1. Four of these carry a raised work cage above two parallel beams.
2. Below: a beam top 76 mm wide. Above: a cage sill 76 mm wide, its underside 177 mm over the beam. Beam and sill share a centreline, and both are aluminium 6061-T6 box tube with 4.8 mm walls.
3. Positions: 784 mm apart along the beams, 1,024 mm across them.
4. Load: at worst about 2.1 kN down on one piece, with 200 kg standing at its corner. Add 1 kN sideways at sill height.
5. Nothing may stand out past the beam's sides.
6. Outdoors, with salt drip; any closed space must survive welding nearby.
7. 24 a year.

The load is small for anything of this width. In 76 x 76 x 4.8 mm box tube, 2.1 kN is 1.5 MPa. Even if one leg took the whole 1 kN sideways as a cantilever, it would see 1,000 x 177 / 30,500 = 6 MPa.

So the joints choose the section. A tube as wide as beam and sill puts its side walls straight over theirs, and force passes from wall to wall instead of bending a thin top face. A narrower post would press on the middle of that face. The sides also stay flush.

It is sawn square from 6061-T6 to 177 mm and welded at both ends. That closes it, so a 5 mm vent hole lets hot air out during welding. The hole is in a side wall with its lower edge 57.5 mm above the foot. Left open, it lets in salt water that can't drain from below that edge, and may freeze there. So once the last weld nearby is cold, the hole is filled flush with polyurethane sealant. Before any later weld the sealant must be cleared out, and afterwards renewed. The model shows the hole open, as it is for welding.

The model, in CadQuery:

```python
"""Cage leg, drawn lying along X: its foot on the beam is at x = 0, and Y runs along the beams."""

import cadquery as cq

TUBE = 76
BEAM_H = 203
MAIN = (TUBE, TUBE, 4.8)
VENT = 5  # drawn open, as for welding; then filled flush with polyurethane sealant, which is cleared out before any later weld
VENT_AT = 60
CAGE_Z = 380

stock = MAIN
length = CAGE_Z - BEAM_H

w, h, wall = stock
tube = (
    cq.Workplane("YZ")
    .rect(w, h)
    .rect(w - 2 * wall, h - 2 * wall)
    .extrude(length)
)
vent = cq.Workplane("XY", origin=(VENT_AT, 0, -h / 2)).circle(VENT / 2).extrude(wall)

result = tube.cut(vent)
```
